At the top of the kebab robot's spit, a pin has to stand exactly in the middle of a much larger tube. Please design the piece that joins them at the tube's end. We build 60 machines a year, with one each.

From the spit's axis: the tube is 114.3 mm across with a 4 mm wall, and its end is sawn square. The pin is 25 mm bright bar and passes through your piece; a second support holds it 137 mm further down inside the tube. All are of 304 steel.

The pin's upper end turns in a fixed fork. Cutting force and a slightly leaning block push it sideways with about 100 N, which comes to some 250 N at your piece. Fat and wash water must not get into the tube.

The piece is a lid and a centring ring in one, so a flat ring does the job. It is laser cut from 304 plate, to be welded to tube and pin.

Its outside is 114.3 mm, the same as the tube. It therefore rests on the sawn end and can't drop in, and one weld round the edge closes that joint without a ledge. A second weld, all the way round the pin, closes the gap in the hole; the tube is tight only with both. The 25.3 mm hole lets the pin slide through for assembly and keeps it within 0.15 mm of the ring's middle until it is welded. Nothing on the ring centres it on the tube, though: before it is tacked, its edge must be set flush with the tube's outside all round, with a straightedge.

The plate is 8 mm thick. The load doesn't ask for that much: 250 N on a 25 × 8 mm seat is only 1.3 MPa. No other holes are made, since each would be a way in for fat.

The model, in CadQuery:

```python
"""Spit cap."""

import cadquery as cq

SPIT_D = 114.3
SPIT_CAP = 8
PIN_D = 25

inside = PIN_D + 0.3
outside = SPIT_D
length = SPIT_CAP

result = cq.Workplane("XY").circle(outside / 2).circle(inside / 2).extrude(length)
```
